This housing holds the forward camera of a small lunar rover on the flat front of its nose. Datum: the camera axis where it meets that face. The face runs from 33 mm below the axis to 8 mm above it and at least 40 mm to each side. At its foot the nose steps forward 11 mm as a shelf. Two M3 screws come from inside, 26 mm to each side and 9 mm below the axis, through a 2.5 mm wall. The lead passes a 10 mm hole on the axis.

The camera has a 12 x 12 x 8 mm body and a lens 6 mm across and 2 mm long. It needs a clear view 90° wide. Low sun from more than about 65° off the axis must not reach the lens. Expect dust and full sun; only the camera's few grams load the part. We need two a year.

The view and the shade set the shape. I put the lens 16 mm ahead of the mounting face, between two faceted cheeks that reach up to 18 mm further forward. Their nearest tips stand 22 mm to each side, so the clear view is 2 x atan(22/18) = 101°, and low light from further round falls on a cheek.

Such slanted facets would take many set-ups to mill, and two a year cannot pay for a mould. I sinter the part in PA12 and paint it silver against the sun, except for the cheeks' inner faces and the wall round the lens. Those must be matt black: sun from 70° to one side still lights the inner face of the far cheek, and silver would throw that light into the lens.

The camera slides in from the back, into a 12.6 mm square pocket with 0.3 mm of room on each side. It stops against a 2 mm front wall with a 6.6 mm lens hole. The pocket is 14 mm long, so 6 mm stays free behind the camera for its lead. The camera must be glued in against the front wall: if it slid back those 6 mm, the lens hole would cut the view to 2 x atan(3.3/6) = 58°. Two blind holes, 4 mm wide and 6.5 mm deep, take melted-in M3 inserts, so no screw shows in front.

The model, in CadQuery:

```python
"""Front camera housing, in the rover's coordinates: the nose points to -y and z is up.

The datum, where the camera axis meets the nose's flat front, lies at (0, -160, 301).
"""

from itertools import combinations
import cadquery as cq

INSERT_LENGTH = {2.5: 4, 3: 5}

FACE_Y = -160
SNOUT_TOP, HOOD_LIP = 268, 309
CAMERA_SIDE = 12
LENS_D = 6
LENS_LENGTH = 2
CAMERA_PLAY = 0.6
BROW_GAP, BROW_THROAT = 14, -176
BROW_OUTLINE = [(FACE_Y, SNOUT_TOP), (FACE_Y, HOOD_LIP), (BROW_THROAT, 319), (BROW_THROAT, 281), (-171, SNOUT_TOP)]  # between the cheeks
BROW_CHEEK = [*[(BROW_GAP, y, z) for y, z in BROW_OUTLINE], (BROW_GAP, -186, 305), (34, FACE_Y, SNOUT_TOP), (34, FACE_Y, HOOD_LIP), (28, -171, SNOUT_TOP),
              (22, -194, 295), (38, -194, 295), (48, -191, 314), (42, -187, 327), (32, -183, 330)]
BROW_LENS = cq.Plane((0, BROW_THROAT, 301), (1, 0, 0), (0, -1, 0))
BROW_POINTS = [(26, 292), (-26, 292)]  # (x, z)


def inserts(y, points, size):
    """Holes for threaded inserts, sunk towards -y from a face at y."""
    return (
        cq.Workplane("XZ", origin=(0, y, 0))
        .pushPoints(points)
        .circle((size + 1) / 2)
        .extrude(INSERT_LENGTH[size] + 1.5)
    )


def faceted(corners):
    """The convex body of flat facets through the corners."""
    points, normals = [cq.Vector(*p) for p in corners], []
    body = cq.Workplane("XY").box(1000, 1000, 1000)
    for a, b, c in combinations(points, 3):
        normal = (b - a).cross(c - a)
        if normal.Length < 1e-6:
            continue
        for outward in (normal.normalized(), normal.normalized() * -1):
            if all((p - a).dot(outward) < 1e-6 for p in points) and all((outward - n).Length > 1e-6 for n in normals):
                normals.append(outward)
                inside = cq.Workplane(cq.Plane(a, normal=outward)).rect(2000, 2000).extrude(-2000)
                body = body.intersect(inside)
    return body


def camera_pocket(lens, depth):
    bore = cq.Workplane(lens).circle((LENS_D + CAMERA_PLAY) / 2).extrude(-LENS_LENGTH)
    side = CAMERA_SIDE + CAMERA_PLAY
    chamber = cq.Workplane(lens).workplane(offset=-LENS_LENGTH).rect(side, side).extrude(-depth)
    return bore.union(chamber)


cheek = faceted(BROW_CHEEK)
brow = (
    cq.Workplane("YZ")
    .polyline(BROW_OUTLINE)
    .close()
    .extrude(BROW_GAP, both=True)
    .union(cheek)
    .union(cheek.mirror("YZ"))
    .cut(camera_pocket(BROW_LENS, 20))
    .cut(inserts(FACE_Y, BROW_POINTS, 3))
)

result = brow
```
